A drone's navigation lamp shines down through the lid of its electronics drum, and we need its window. Zero is the lid's outer face; z points up, into the drum.

The opening is a round-ended slot, 23.0 x 10.8 mm at its outer edge, which is at z -2.2, and it widens slightly inwards. From z 1.0 upwards it opens to 24.6 x 12.4 mm, which leaves a step all round. The window goes in from the inside and is bonded there. A lamp board of 24.2 x 12 mm is bonded to its back at z 1.8, with two LEDs facing out, 0.73 W in all. The light should be seen from the side as well as from below and should not look like two points. Keep above z -5. Expect rain, sun, knocks on landing and 5,000 pieces a year.

Knocks rule out glass and acrylic, so this is moulded in polycarbonate, in a diffusing grade that blurs the two LEDs. The grade must also be UV-stabilised, since plain polycarbonate yellows and turns brittle in the sun.

It is a shallow cup, 22.6 x 10.4 mm, which leaves at least 0.2 mm all round in the opening. It ends at z -4, so 1.8 mm stands out of the lid and light leaves sideways too. The front is 1.2 mm thick and the sides much the same, so it cools evenly; the outer edge is rounded by 1.2 mm. The outside has 1 degree of draft and the hollow 2.

A flange, 0.8 mm wide and 0.8 mm thick, rests on the step at z 1.0. It takes the adhesive, and nothing can pull the lens out through the opening. A blow from outside pushes the flange off the step, though, and only the bond resists it. So the adhesive, a neutral silicone, also fills the gap round the lens: 3.2 mm high and 58 mm round, or 185 mm2, which at about 1 N/mm2 in shear holds some 185 N. A harder knock drives the lens in. Its back, at z 1.8, is the seat of the lamp board. The gate is on this flange, out of sight. Six small ribs inside show through the rim. With straight sides they would drag on the mould's core as it pulls out, so they have 1 degree of draft a side, which narrows them from 0.6 mm at the foot to 0.54 mm at the top.

The part in build123d (millimetres):

```python
"""Lens. z = 0 is the cover's outer face."""

from build123d import *

DRAFT = 1
CORE_DRAFT = 2
SINK_PROUD = 2.2
LENS, LENS_PROUD, LENS_WALL = (22.6, 10.4), 1.8, 1.2
LENS_RIB_W, LENS_RIB_DEEP, LENS_RIB_PITCH = 0.6, 0.7, 12
LENS_FLANGE, LENS_SEAT, LENS_TOP = 0.8, 1, 1.8

low, seat = -SINK_PROUD - LENS_PROUD, LENS_SEAT
hollow = [size - 2 * LENS_WALL + 0.3 for size in LENS]
with BuildPart() as lens:
    with BuildSketch(Plane.XY.offset(seat)):
        SlotOverall(*LENS)
    extrude(amount=low - seat, taper=DRAFT)
    fillet(lens.edges().group_by(Axis.Z)[0], LENS_WALL)
    with BuildSketch(Plane.XY.offset(seat)):
        SlotOverall(*(size + 2 * LENS_FLANGE for size in LENS))
    extrude(amount=LENS_TOP - seat)
    with BuildSketch(Plane.XY.offset(LENS_TOP)):
        SlotOverall(*hollow)
    extrude(amount=low + LENS_WALL - LENS_TOP, taper=CORE_DRAFT, mode=Mode.SUBTRACT)
    # Six small ribs show through the rim
    with BuildSketch(Plane.XY.offset(low + LENS_WALL)):
        with GridLocations(LENS_RIB_PITCH, hollow[1] - LENS_RIB_DEEP, 2, 2):
            Rectangle(LENS_RIB_W, LENS_RIB_DEEP + 0.2)
        with GridLocations(hollow[0] - LENS_RIB_DEEP, 0, 2, 1):
            Rectangle(LENS_RIB_DEEP + 0.2, LENS_RIB_W)
    extrude(amount=LENS_PROUD, taper=DRAFT)

result = lens.part
```
